Needed: the shaft that joins a drone motor's rotor, bearings and propeller. Heights are from the motor's mounting face.

- It runs in two bearings of 5 mm bore, at z = 4 to 9 and 18.5 to 23.5. It must slide through them at assembly.
- An aluminium rotor hub of 5 mm bore sits from z = 24.3 to 29.7 and must run true.
- The propeller, 5 mm bore, rests on the hub. Its M5 nut is tightened to 1.5 N m, and the shaft must stand 19 mm above the hub.
- A shim and a rubber ring lie under the lower bearing, 2 mm high together when free and 1.75 mm when squeezed. An M3 x 6 screw with an 8 mm head, seated on the shaft's foot, presses them up against the bearing.
- Propeller thrust is 40 N upward, at 14,221 rpm.
- Outdoors, with no oil on it.

12,000 a year.

Bearings, press fit and damp air call for a hard steel that doesn't rust readily. 420 stainless is turned, hardened, then ground at journal and hub seat.

The diameters differ so that each piece slides freely up to its own seat. The journal is 4.99 mm and slides into the bearings. The hub seat is 5.012 mm, a light press. The propeller end is 4.96 mm, so it goes freely through the hub and takes the M5 thread.

A collar, 6.8 mm across and 0.8 thick, stands between upper bearing and hub. It rests on the bearing's inner ring, and the propeller's nut clamps the hub down on it.

The tip is bored 2.5 mm for 10 mm. The nut pulls about 1,500 N (1.5 N m / (0.2 x 5 mm)) on the 9.3 mm² left in the thread, or 160 MPa, which is low for hardened steel. The foot ends at z = 2.25, flush with the rubber ring once that is squeezed by 0.25 mm, and has an M3 thread 7.5 mm deep.

CAD program (CadQuery, mm):

```python
"""Motor shaft."""

import cadquery as cq

HUB_TOP = 29.7
SHAFT_TOP = 48.7
LEAD_IN = 0.3
BEARING_BORE = 5
JOURNAL_D = BEARING_BORE - 0.01
LOWER_BEARING_Z = 4
TUBE_TOP = 23.5
SHAFT_D = 5
SHAFT_BORE = 2.5
PROP_END_D = SHAFT_D - 0.04  # within M5-6g, and free in the bores of hub and propeller
COLLAR_D, COLLAR_T, HUB_PRESS, SHAFT_THREAD, SHAFT_DRILLED = 6.8, 0.8, 0.012, 7.5, 10
SHIM_T = 0.5
O_RING_SQUEEZED = 1.25
SHAFT_Z = LOWER_BEARING_Z - SHIM_T - O_RING_SQUEEZED
HUB_Z = TUBE_TOP + COLLAR_T


def section(*points):
    """A half section, radius and height, to be revolved about z."""
    return cq.Workplane("XZ").polyline(points).close()


journal, seat, r = JOURNAL_D / 2, (SHAFT_D + HUB_PRESS) / 2, PROP_END_D / 2
shaft = section(
    (1.5, SHAFT_Z), (journal - LEAD_IN, SHAFT_Z), (journal, SHAFT_Z + LEAD_IN), (journal, TUBE_TOP),
    (COLLAR_D / 2, TUBE_TOP), (COLLAR_D / 2, HUB_Z), (seat, HUB_Z), (seat, HUB_TOP), (r, HUB_TOP + LEAD_IN),
    (r, SHAFT_TOP - 0.5), (r - 0.5, SHAFT_TOP), (SHAFT_BORE / 2, SHAFT_TOP),
    (SHAFT_BORE / 2, SHAFT_TOP - SHAFT_DRILLED), (0, SHAFT_TOP - SHAFT_DRILLED),
    (0, SHAFT_Z + SHAFT_DRILLED), (SHAFT_BORE / 2, SHAFT_Z + SHAFT_DRILLED),
    (SHAFT_BORE / 2, SHAFT_Z + SHAFT_THREAD), (1.5, SHAFT_Z + SHAFT_THREAD),
).revolve(360, (0, 0, 0), (0, 1, 0))

result = shaft
```
